The deck carries the avionics of a multirotor drone, on top of its hub and under a canopy. We need 200 a year.

Measured from the hub's centre:
- It covers a hexagonal opening in the hub's upper plate, 144 mm across flats, with flats at 0°, 60° and so on.
- M3 pillars stand under that plate at 92 mm radius, at 30°, 90° and so on.
- Heads of the bolts that fix the arms stand on the plate at 0°, 60° and so on. Their nearest edges are 90.7 mm out, and they must stay reachable.
- It carries a flight controller (48 × 72 mm), a power module (34 × 54), a radio receiver (30 × 34) and a satellite receiver (34 × 36), 173 g in all, held by foam tape.
- Ten leads, up to 3 mm thick, come up from below: six at the front (270°), four at the rear (90°).

The four units need a flat, stiff floor that comes off in one piece, so that the wiring below can be reached. A laser-cut 2 mm aluminium sheet does that without a bend or a tool.

The outline is a hexagon, 176 mm across flats. Its flats lie 88 mm out and pass the arm bolts' heads by 2.7 mm, so an arm can be loosened with the deck in place. Its corners point at the pillars and leave more than 6 mm of metal round each 3.4 mm hole. It overlaps the opening by 16 mm on every side.

With the flight controller in the middle and the smaller units left and right of it, front and rear stay free. There I cut two slots, 64 × 14 mm, centred 62 mm from the middle. They start 19 mm beyond the flight controller's case, which gives the leads room to bend into their plugs. Their ends are round, and the corners of the sheet have an 8 mm radius.

Left as the laser cuts them, the slots' edges would be sharp. The drone's vibration could chafe the leads through on them, and a broken throttle lead can bring it down. So the slots' edges have a 0.5 mm radius on both faces, which takes a second operation after the laser. I also ask the leads' designer for a braided sleeve on each lead where it passes through, 30 mm long, centred on the deck and held at both ends by heat-shrink tube. It makes the thickest lead about 4 mm thick, which the 14 mm slots take easily.

CAD program (CadQuery, mm):

```python
"""Deck."""

import math
import cadquery as cq

ARMS = 6
ARM_STEP = 360 / ARMS
CLEAR = {3: 3.4, 4: 4.5, 5: 5.5, 6: 6.6}  # clearance holes
POST_R = 92  # pillars between the plates
DECK_R, DECK_T = 88, 2
DECK_SLOT, DECK_SLOTS_AT = (64, 14), ((0, -62), (0, 62))
SLOT_EDGE = 0.5  # radius on both faces, so that the slots don't chafe the leads
CANOPY_CORNER = 8


def polar(r, degrees, side=0):
    c, s = math.cos(math.radians(degrees)), math.sin(math.radians(degrees))
    return r * c - side * s, r * s + side * c


POSTS = [polar(POST_R, (k + 0.5) * ARM_STEP) for k in range(ARMS)]

deck = (
    cq.Workplane("XY")
    .polygon(ARMS, 2 * DECK_R / math.cos(math.pi / ARMS))
    .extrude(DECK_T)
    .rotate((0, 0, 0), (0, 0, 1), ARM_STEP / 2)
    .edges("|Z")
    .fillet(CANOPY_CORNER)
    .faces(">Z")
    .workplane(origin=(0, 0, 0))
    .pushPoints(POSTS)
    .hole(CLEAR[3])
    .pushPoints(DECK_SLOTS_AT)
    .slot2D(*DECK_SLOT)
    .cutThruAll()
)
deck = (
    deck.faces("|Z")  # on the two faces
    .edges()
    .filter(lambda e: math.hypot(e.Center().x, e.Center().y) < DECK_R - CANOPY_CORNER)  # only the slots lie so far in
    .fillet(SLOT_EDGE)
)

result = deck
```
